Two cable conduits arch over a robot's elbow and need a fixed point on the elbow housing. You're designing the bracket that carries their clamp.

The housing offers an upright pad, 48 × 26 mm, with two M6 threads 18 mm apart, whose line counts as level. The clamp is a bought block with a flat base, 84 × 30 mm, and two M5 through screws 73 mm apart. Its base has to lie square to the pad, 50 mm above the line of the threads, with its centre 29 mm inward from the pad's plane, over the housing. Seen from above, the line through its screws is turned 30° from the pad's plane, front end inward, so that the conduits leave towards the arm.

Allow for a 100 N tug on the conduits in any direction, 19 mm above the clamp's base, at every move. The bracket is exposed to splashes and to rubbing conduits. One per robot, 120 a year.

The clamp's base stands square to the pad, so one bend does the job: a leg down the pad and a foot over the housing. Laser cutting and one press-brake stroke need no tooling of their own.

The sheet is 3 mm stainless 304, left bare, because rubbing conduits would soon wear paint through. The bracket is 80 mm wide. A 100 N tug acts up to 75 mm from the pad's screws; across the two screw holes the section is 67 × 3² / 6 = 100 mm³, which gives about 75 MPa, some third of the yield. As the tug comes at every move, fatigue decides: the holes' edges may double the stress to 150 MPa, which is still below the 240 MPa or so that 304 endures.

The 30° turn is put into the hole pattern, so the bend stays square. It places one clamp hole 14 mm from the leg's outer face and the other 50 mm. The first still clears the bend, whose inside radius is 3 mm, with room for its nut. The foot is 58 mm long, which leaves 8 mm beyond the far hole's centre.

Square corners and sharp cut edges would chafe the conduits and cut hands. So the four free corners are rounded to 5 mm, and the edges all round the outline to 0.5 mm on both faces, which an edge-rounding machine does while the blank is still flat. The holes' edges lie covered by the clamp, the pad, the nuts and the screws' heads, and are only deburred.

The part in CadQuery (millimetres):

```python
"""Elbow shelf, drawn upside down: the clamp's base lies on z = 0, and the leg, which hangs down in use, points to +z.
The pad's plane is x = -3; inward is -x, and the front is -y."""

import math
import cadquery as cq

CLEAR = {3: 3.4, 4: 4.5, 5: 5.5, 6: 6.6, 8: 9, 10: 11, 16: 17.5}

BRACKET_SPOTS = [(0, -9), (0, 9)]
CLAMP_SPOTS = [(0, -36.5), (0, 36.5)]


class Angle:
    """A bent bracket. Its foot lies on z = 0 from x = -foot; its leg rises from x = 0, with its outer face there."""

    def __init__(self, thick, radius, foot, leg, width, foot_holes, leg_holes):
        self.thick = thick
        self.radius = radius
        self.foot = foot
        self.leg = leg
        self.width = width
        self.foot_holes = foot_holes  # centres, in (x, y)
        self.leg_holes = leg_holes  # centres, in (z, y)


SHELF_RISE, SHELF_IN = 50, 32  # the clamp's base above the line of the pad's threads; the clamp's centre from the leg's outer face, which stands 3 outside the pad
SHELF_YAW = 30  # the clamp is turned forward by so much: when the elbow folds back behind the arm, the conduits leave it towards the arm's flank
SHELF_SPOTS = [(-SHELF_IN - v * math.sin(math.radians(SHELF_YAW)), -v * math.cos(math.radians(SHELF_YAW))) for _, v in CLAMP_SPOTS]
SHELF = Angle(3, 3, 58, SHELF_RISE + 12, 80, SHELF_SPOTS, [(SHELF_RISE, v) for _, v in BRACKET_SPOTS])
angle = SHELF

CORNER_R, EDGE_R = 5, 0.5  # of the four free corners, and of the outline's edges: conduits rub on them

t, r = angle.thick, angle.radius
bracket = (
    cq.Workplane("XZ")
    .moveTo(-angle.foot, 0)
    .lineTo(-(r + t), 0)
    .tangentArcPoint((0, r + t), relative=False)
    .lineTo(0, angle.leg)
    .lineTo(-t, angle.leg)
    .lineTo(-t, t + r)
    .tangentArcPoint((-t - r, t), relative=False)
    .lineTo(-angle.foot, t)
    .close()
    .extrude(angle.width / 2, both=True)
    .edges("(|Z and <X) or (|X and >Z)")
    .fillet(CORNER_R)
    .edges("|Y and <X")
    .fillet(EDGE_R)  # from the foot's end it runs on round the whole outline, on both faces
)

foot_holes = cq.Workplane("XY").pushPoints(angle.foot_holes).circle(CLEAR[5] / 2).extrude(t)
leg_holes = (
    cq.Workplane(cq.Plane(origin=(0, 0, 0), xDir=(0, 0, 1), normal=(-1, 0, 0)))
    .pushPoints(angle.leg_holes)
    .circle(CLEAR[6] / 2)
    .extrude(t)
)

result = bracket.cut(foot_holes).cut(leg_holes)
```
